An operator's station on a knitting machine has an emergency stop and an inch button. They sit on a cast, painted pad. This part is the face between pad and buttons.

- The pad is flat, 64 by 92 mm, with corners of 10 mm radius. Its middle is the datum.
- Two holes of 22.4 mm go through the pad, 20 mm to each side of the middle along its length.
- The buttons are standard 22 mm devices with collars of 29 mm. Ring nuts behind the 5 mm pad clamp them.
- The heads are 36 and 24 mm across, and are pressed with oily hands on three shifts a day.
- The air is warm and carries lint, which is wiped or blown off.
- Number needed: 240 a year.

Hands and collars would soon wear the paint round the buttons. A bare stainless face has no paint to lose, so I cut this plate from brushed 304 sheet, 1 mm thick, by laser. The pad behind it carries the force of a hand, and the plate needs no strength of its own.

It measures 60 by 88 mm with 8 mm corners. That leaves an even 2 mm border of the pad on all sides, so no edge overhangs where it could catch a sleeve.

Two 22.4 mm holes, 40 mm apart, match those in the pad. The buttons' own nuts clamp the plate, and because there are two buttons it can't turn. It needs no screws or glue. Between the holes 17.6 mm of sheet remain, and each 29 mm collar has metal under it all round.

The plate is tumbled after cutting, which takes off the burr.

Behind an emergency stop ISO 13850 asks for yellow, which a face of bare steel all over would miss. So a self-adhesive disc of yellow foil, 45 mm across with a 22.4 mm hole, goes on the tumbled plate under that button's collar. It shows 4.5 mm all round the 36 mm head, and stays 1.5 mm inside the plate's edge and 3 mm clear of the other collar. Hands can wear the foil as they would the paint, but a new disc goes on once the button is out.

CAD program (FreeCAD, mm):

```python
"""Button plate."""

import FreeCAD as App
import Part
from FreeCAD import Vector

STATION_HOLES = (-20, 20)  # emergency stop, on a disc of yellow foil, and inch button
STATION_SIZE = (64, 92)
PANEL_HOLE = 22.4

x, y = (size / 2 - 2 for size in STATION_SIZE)
plate = Part.makeBox(2 * x, 2 * y, 1, Vector(-x, -y, 0))
corners = [e for e in plate.Edges if abs(e.Vertexes[0].Z - e.Vertexes[-1].Z) > 0.5]
plate = plate.makeFillet(8, corners)
holes = [Part.makeCylinder(PANEL_HOLE / 2, 1, Vector(0, y, 0)) for y in STATION_HOLES]

result = plate.cut(holes)
Part.show(result)
```
